- Shuts the heads of 48 pistons into their moving plate, and pushes them down when the plate descends.
- Datum: centre of the piston field, on the plate's top.
- Heads: 2.4 mm across, 4 × 12 at 4.5 mm, their tops 0.1 mm below the datum in a pocket 19 × 55 mm.
- Plate: M3 threads 12.5 mm fore and aft, 14 mm to each side.
- Drive nut: its flange stands on the plate from 13 to 23 mm behind, 10 mm to each side, with ends rounded to a 10 mm radius about the nut's axis, 18 mm behind.
- Guide bushes: 9 mm across, 22 mm behind, 31 mm to each side.
- An inductive sensor, 5 mm across with 1 mm range, looks down 7 mm behind and 29.5 mm to the right. At the top of the stroke its face is 2.5 mm above the datum and must detect this part.
- The head's cover is 18 mm in front.
- Load: allow 178 N over all the pistons, 3.7 N each.
- 200 a year.

A flat lid is enough, so it is laser cut from 2 mm stainless 304 and tumbled, with no bends and no coating.

- **Thickness:** 2 mm brings the top to 0.5 mm from the sensor at the end of the stroke, inside its 1 mm range. It is also stiff enough. Twelve pistons press beyond each pair of screws, with 12 × 3.7 × 6.25 = 278 N mm, which is 278 / (26.2 × 2² / 6) = 16 MPa across the screw holes.
- **Length:** 68 mm, more than the 55 mm pocket needs, so that the metal reaches under the sensor.
- **Width:** 33 mm takes in the screws and ends 1 mm short of the bushes.
- **Notch:** 20 mm wide in the rear edge, for the nut's flange. At the lid's rear edge the flange's round ends have narrowed to 19.8 mm, which leaves only 0.1 mm a side, so centre the lid on the flange, within the play of its screw holes, before the screws are tightened. It ends 9 mm behind the centre, so the rearmost heads stay covered by 1 mm.
- **Screw holes:** 3.4 mm.

CAD program (OpenSCAD, mm):

```openscad
// Piston cap.

$fn = 96;

eps = 0.01;

PUMP_FRONT = 16;
CAP_SCREW_X = 12.5;
CAP_SCREW_Y = 14;
CAP_T = 2;
CLEAR_3 = 3.4;  // clearance hole for an M3 screw

module make_plate(width, height, t, r = 3) {
    linear_extrude(t)
        offset(r)
            square([width - 2 * r, height - 2 * r], center = true);
}

difference() {
    make_plate(2 * PUMP_FRONT + 1, 68, CAP_T);

    // clears the nut
    translate([-PUMP_FRONT - 1, -10, -eps])
        cube([PUMP_FRONT + 1 - 9, 20, CAP_T + 2 * eps]);

    for (x = [-CAP_SCREW_X, CAP_SCREW_X], y = [-CAP_SCREW_Y, CAP_SCREW_Y])
        translate([x, y, -eps])
            cylinder(d = CLEAR_3, h = CAP_T + 2 * eps);
}
```
